- What it does: stiffens a thin, curved hatch on top of a drone's cabin. One is glued under the hatch 50 mm each side of centre.
- Measured from the hatch's front edge, the underside rises at 11.5° to a corner at 42.5 mm, is level to 159.5 mm, then falls at 10°. Corner radii are 300 and 700 mm.
- A beam under the hatch begins 233 mm aft.
- A tube crosses the cabin 54.5 mm aft; its top is 11.5 mm below the hatch.
- The hatch is held only at its two ends. Suction puts about 11 N on each rib.
- Quantity: 400 a year.

A straight strip won't do here. Bending an 8 mm deep one to a 300 mm radius strains its edges by 4 / 296, more than 1%, and it would try to flatten the hatch. So the rib is laser-cut to the curve from 3 mm plywood and glues on without stress.

The crossing tube sets the depth. At 8 mm the rib passes 3.4 mm above it. Strength is ample: 11 N spread over 240 mm gives 0.33 N m, and a 3 × 8 mm section carries that at 10 MPa.

It runs from 6.5 to 228.5 mm behind the hatch's front edge, so it stops short of the beam and the hatch can close.

The model, in CadQuery:

```python
"""Centre hatch rib. x forward, y up, z across; the hatch's front edge is at x = -45.5, the level part of its underside at y = 456."""

import math
import cadquery as cq


def tan(angle):
    return math.tan(math.radians(angle))


CREST, CREST_FRONT, CREST_REAR = 456, -88, -205
FRONT_SLOPE = 11.5
CREST_SLOPE = 10
REAR_RADIUS, FRONT_RADIUS = 700, 300
HATCH_RIB = (3, 8)  # section
RIB_FRONT, RIB_REAR = -52, -274  # front end, rear end

# the level part runs between the centres of the two bends
LEVEL_REAR = CREST_REAR + REAR_RADIUS * tan(CREST_SLOPE / 2)
LEVEL_FRONT = CREST_FRONT - FRONT_RADIUS * tan(FRONT_SLOPE / 2)


def below(x, y, slope, d):
    """The place d below (x, y), square to a flat that falls forward at the slope."""
    a = math.radians(slope)
    return x - d * math.sin(a), y - d * math.cos(a)


def bend_end(x, radius, slope, d=0):
    """Where a bend centred at x meets its sloping flat, d below the crown."""
    return below(x, CREST - radius, slope, d - radius)


thickness, depth = HATCH_RIB
rear_end = (RIB_REAR, CREST - (CREST_REAR - RIB_REAR) * tan(CREST_SLOPE))
front_end = (RIB_FRONT, CREST - (RIB_FRONT - CREST_FRONT) * tan(FRONT_SLOPE))

result = (
    cq.Workplane("XY")
    # upper edge, rear to front
    .moveTo(*rear_end)
    .lineTo(*bend_end(LEVEL_REAR, REAR_RADIUS, -CREST_SLOPE))
    .tangentArcPoint((LEVEL_REAR, CREST), relative=False)
    .lineTo(LEVEL_FRONT, CREST)
    .tangentArcPoint(bend_end(LEVEL_FRONT, FRONT_RADIUS, FRONT_SLOPE), relative=False)
    .lineTo(*front_end)
    # lower edge, front to rear
    .lineTo(*below(*front_end, FRONT_SLOPE, depth))
    .lineTo(*bend_end(LEVEL_FRONT, FRONT_RADIUS, FRONT_SLOPE, depth))
    .tangentArcPoint((LEVEL_FRONT, CREST - depth), relative=False)
    .lineTo(LEVEL_REAR, CREST - depth)
    .tangentArcPoint(bend_end(LEVEL_REAR, REAR_RADIUS, -CREST_SLOPE, depth), relative=False)
    .lineTo(*below(*rear_end, -CREST_SLOPE, depth))
    .close()
    .extrude(thickness / 2, both=True)
)
```
